- Joins the snare wires under a drum to the strap that pulls them; one at each end, 12,000 a year.
- Distances are from the drum's centre line.
- Wires: 12 coils, 2 mm across at 3 mm pitch, ending at 93 mm. They are soldered on top of the part and must lie against the drum's skin above it.
- Strap: polyester, 15 mm wide and 0.3 mm thick, looped round the part and leading outward.
- The shell's bore has a radius of 119 mm. The part moves outward by up to 6 mm in use and must not reach under the shell's edge.
- Pull: 110 N. Constant vibration, damp air.

The part turns a pull 15 mm wide into one spread over twelve wires 35 mm wide, and it has to be thin because it hangs under the skin. It is a flat plate of 0.8 mm DC01 steel, pierced and blanked in one stroke, tumbled, and tinned so that it solders readily and resists damp.

The inner half is 40 mm wide and reaches in to 84 mm, so each wire has 8.8 mm of flat to be soldered on, inside the rounded edge. Outward it narrows to 24 mm at 106 mm. After 6 mm of travel it is still 7 mm inside the bore.

The strap loops through a slot 18.5 x 3 mm, round a bar 5 mm wide. Taken as a simple beam with the pull spread over the strap's 15 mm, the bar sees 110 x (18.5 / 4 - 15 / 8) = 303 N mm, or 93 MPa with its edges rounded, below mild steel's yield. The outer corners are rounded at 2 mm. Left sharp from the punch, the bar's edges would cut the 0.3 mm strap under constant vibration. So the blanks are tumbled before tinning, until all edges, the slot's too, are rounded at 0.2 mm or more. Abrasive ceramic balls of 2 mm pass through the 3 mm slot, so they round its edges right into its walls and don't lodge in it. Balls too big to enter would leave a corner there, under the strap.

The part in CadQuery (millimetres):

```python
"""Snare plate. x points outward, with 0 at the outer edge, 106 mm from the drum's centre line; the wires go on the top face."""

import cadquery as cq

END_W = 40
END_L = 22
END_T = 0.8
END_TIP_W = 24
END_SLOT_W, END_SLOT_L, END_BAR = 3, 17, 5
END_EDGE = 0.2  # least rounding, tumbled before tinning, so that the bar doesn't cut the strap

half, tip = END_W / 2, END_TIP_W / 2
plate = (
    cq.Workplane("XY")
    .polyline([(0, -tip), (0, tip), (-END_L / 2, half), (-END_L, half), (-END_L, -half), (-END_L / 2, -half)])
    .close()
    .extrude(END_T)
    .edges("|Z")
    .fillet(2)
    .faces(">Z")
    .workplane(origin=(-END_BAR - END_SLOT_W / 2, 0, 0))
    .slot2D(END_SLOT_L + END_SLOT_W / 2, END_SLOT_W, 90)
    .cutThruAll()
    .faces("|Z")
    .edges()
    .fillet(END_EDGE)
)

result = plate
```
